A thumb drive needs a 4:1 reduction in two equal stages, and the same pinion should serve both. That makes 400 a year.

Each pinion drives a 26-tooth brass wheel of module 0.3, pressure angle 20°, at a centre distance of 5.85 mm. The wheel can be cut with whatever profile shift your pinion needs. Each stage has 2.2 mm of height, clearances included, and the pinion has a 6.2 mm wide pocket to turn in.

The shafts are 1.47 mm in diameter with a flat 0.52 mm from the axis. The first pinion runs at up to 30,000 rpm with 3 mN m, the second at half that speed with 6 mN m. Both are greased and run for about a second at a time.

Half the wheel's 26 teeth gives 2:1 with 13 teeth. At a 20° pressure angle, 13 plain teeth would be undercut by the hob; they need a profile shift of at least 0.24. I use +0.3, and the wheel takes -0.3, so the centre distance stays at 5.85 mm.

The pinion comes out 4.7 mm across. Between its 1.5 mm bore and the tooth roots 0.9 mm of metal remains. A flat in the bore, 0.55 mm from the axis, takes the torque. The bore is 0.03 mm wider than the shaft, so the pinion is bonded on with retaining compound, which keeps it from sliding along.

Tooth load is small: 6 mN m at a 1.95 mm radius is 3.1 N. Strength therefore doesn't call for hardening. I hob it in 303 stainless, which cuts well and runs against brass without seizing. The face is 1.8 mm wide, which leaves 0.4 mm of each stage's height for clearance.

CAD program (CadQuery, mm):

```python
"""Transfer pinion."""

import math
import cadquery as cq

BACKLASH = 0.02
PRESSURE_ANGLE = 20
SPUR_MODULE = 0.3
PINION_TEETH = 13
SPUR_SHIFT = 0.3
SPUR_WIDTH = 1.8
SPUR_BORE = 1.5
SPUR_FLAT = 0.55


def polar(r, angle):
    return r * math.cos(math.radians(angle)), r * math.sin(math.radians(angle))


def flatted(d, flat):
    """A circle with a flat on its +x side."""
    half = math.sqrt((d / 2) ** 2 - flat**2)
    return cq.Workplane("XY").moveTo(flat, half).threePointArc((-d / 2, 0), (flat, -half)).close()


def flank(module, teeth, shift, top):
    """An involute from root to top: (radius, half the tooth's angle in degrees)."""
    alpha, pitch = math.radians(PRESSURE_ANGLE), module * teeth / 2
    base, root = pitch * math.cos(alpha), pitch + module * (shift - 1.25)
    involute = lambda r: math.tan(a := math.acos(min(base / r, 1))) - a
    half = (module * (math.pi / 2 + 2 * shift * math.tan(alpha)) - BACKLASH) / (2 * pitch) + involute(pitch)
    return [(r, math.degrees(half - involute(r))) for r in (root + (top - root) * k / 4 for k in range(5))]


def gear_profile(module, teeth, shift):
    """An involute gear with a tooth on +x."""
    side, step = flank(module, teeth, shift, module * (teeth / 2 + 1 + shift)), 360 / teeth
    profile = cq.Workplane("XY").moveTo(*polar(side[0][0], -side[0][1]))
    for at in (k * step for k in range(teeth)):
        rise, fall = [polar(r, at - a) for r, a in side], [polar(r, at + a) for r, a in side[::-1]]
        profile = (
            profile.spline(rise[1:], includeCurrent=True)
            .threePointArc(polar(side[-1][0], at), fall[0])
            .spline(fall[1:], includeCurrent=True)
            .lineTo(*polar(side[0][0], at + step - side[0][1]))
        )
    return profile.close()


teeth = PINION_TEETH
shift = SPUR_SHIFT

gear = gear_profile(SPUR_MODULE, teeth, shift).extrude(SPUR_WIDTH)
result = gear.cut(flatted(SPUR_BORE, SPUR_FLAT).extrude(SPUR_WIDTH))
```
